- Connects a servo's output shaft to the potentiometer that reads its angle. Any lost motion becomes rudder error.
- Datum: the lower end of the output shaft.
- Socket in the shaft: oval, 4.4 x 3.8 mm, 6 mm deep.
- Potentiometer shaft: 3 mm round with two flats that leave a blade 1.5 mm thick. The blade reaches 3.5 mm into the socket.
- The two axes are never quite in line, and the potentiometer's own bearing should feel little side load.
- Swings 180 degrees. The potentiometer goes in first, and the shaft comes down over it blind.
- 60,000 a year.

A plain slot would need clearance to assemble, and that clearance is lost motion. So the coupler grips with two springs. Acetal suits this: it is springy, slides well and moulds cheaply.

The head is an oval 1.5 mm thick and 0.08 mm larger than the socket, pressed to the bottom. Two jaws, 0.8 mm thick and 4.3 mm long, hang from it and end 0.2 mm inside the shaft. Only the pads at their tips touch the blade. They stand 1.35 mm apart, so the 1.5 mm blade spreads each jaw by 0.075 mm, which gives about 2 N a jaw: no play, but little side load.

The jaws are 3.3 mm across in a 3.8 mm socket, so they have room to bend. Chamfered tips lead the blade in. The mould opens along the slot, so the pads need no slide.

The model, in CadQuery:

```python
"""Coupler. z = 0 is the root of the jaws, which hang clear of the socket's walls."""

import cadquery as cq

PLAY = 0.1
LEAD_IN = 0.2
SOCKET_L = 4.4
SOCKET_W = 3.8
COUPLER_FIT = 0.08
COUPLER_HEAD, JAW_L, JAW_T, JAW_GAP = 1.5, 4.3, 0.8, 1.7
JAW_PAD, JAW_GRIP = 0.9, 0.15  # the pads stand JAW_GRIP closer than the blade is thick: 2 N a jaw
POT_BLADE = 1.5

pad, gap = (POT_BLADE - JAW_GRIP) / 2, JAW_GAP / 2
side = [(gap, 0), (gap, JAW_PAD + LEAD_IN - JAW_L), (pad, JAW_PAD - JAW_L), (pad, 2 * LEAD_IN - JAW_L), (pad + LEAD_IN, -JAW_L)]

head = (
    cq.Workplane("XY")
    .slot2D(SOCKET_L + COUPLER_FIT, SOCKET_W + COUPLER_FIT)
    .extrude(COUPLER_HEAD)
    .faces(">Z")
    .edges()
    .chamfer(LEAD_IN)
)
jaws = cq.Workplane("XY").slot2D(SOCKET_L - 2 * PLAY, JAW_GAP + 2 * JAW_T).extrude(-JAW_L)
slot = (
    cq.Workplane("YZ")
    .polyline(side[::-1] + [(-y, z) for y, z in side])
    .close()
    .extrude(SOCKET_L, both=True)
)
coupler = head.union(jaws).cut(slot)

result = coupler
```
